- Lets the operator set a feed roller's spring from outside, without tools.
- Datum: outer face of a lug inside the machine; distances outward along the screw, mm.
- Lug: M6 thread right through, 16 long, with free room behind it.
- A swinging leg lies from 12 to 29, with an 8.5 hole; the spring's inner end sits on it at 27.
- Spring: 9 inside, 5.4 N/mm, 42 free. A washer and a self-locking M6 nut on the screw hold its outer end at 57, adjustable by 4 either way. The nut takes up 58.6 to 65.6.
- Cover: outer face at 82, hole 42 in diameter on the axis.
- Tension: 43 to 86 N with the roller up, and up to 111 N when it is pressed right down, which swings the leg 4.5 outward.
- The cover must come off over the part.
- One per machine, 300 machines a year.

The fingers need a grip, and the cover must pass over it, so the grip has to go through a 42 mm hole. I bend screw and grip from one 6 mm rod. The ring is 39 mm outside, which leaves 1.5 mm all round, and 27 mm inside, enough for a finger.

The straight shank is 84 mm long and threaded M6 for 82, so one thread serves both lug and nut. It fills the lug in the middle position and still holds 12 mm, two diameters, when turned 4 mm out. A neck bent on a 12 mm radius brings the ring's centre back onto the axis, so it turns without swinging. The ring is bent through 315° and left open; it needs no weld.

The material is 42CrMo4, blackened. At 111 N the thread's core sees only 111/18 = 6 MPa, so the grip sets the size, not the load.

The part in FreeCAD (millimetres):

```python
"""Ring screw. z = 0 is its inner end, and z runs outward.

In the middle position the lug's outer face is at z = 16.
"""

from math import acos, cos, degrees, radians, sin

import FreeCAD as App
import Part
from FreeCAD import Vector

RING_WIRE = 6
RING_R = 16.5
RING_NECK = 12
RING_TURN = 315
RING_SHANK = 84
RING_BEND = degrees(acos(RING_NECK / (RING_NECK + RING_R)))


def on_arc(centre, radius, angle):
    """The point of a circle at an angle in degrees."""
    a = radians(angle)
    return centre + Vector(0, radius * cos(a), radius * sin(a))


# The middle line of the wire, in a plane across x
shank_end = Vector(0, 0, RING_SHANK)
neck = Vector(0, -RING_NECK, RING_SHANK)
neck_end = on_arc(neck, RING_NECK, RING_BEND)
ring_start = on_arc(neck_end, 0.01, RING_BEND + 90)
ring = on_arc(ring_start, RING_R, RING_BEND)
ring_angle = RING_BEND + 180

path = Part.Wire([
    Part.LineSegment(Vector(0, 0, 0), shank_end).toShape(),
    Part.Arc(shank_end, on_arc(neck, RING_NECK, RING_BEND / 2), neck_end).toShape(),
    Part.LineSegment(neck_end, ring_start).toShape(),
    Part.Arc(
        ring_start,
        on_arc(ring, RING_R, ring_angle - RING_TURN / 2),
        on_arc(ring, RING_R, ring_angle - RING_TURN),
    ).toShape(),
])

profile = Part.Wire([Part.makeCircle(RING_WIRE / 2)])
screw = path.makePipeShell([profile], True, False)

result = screw
Part.show(result)
```
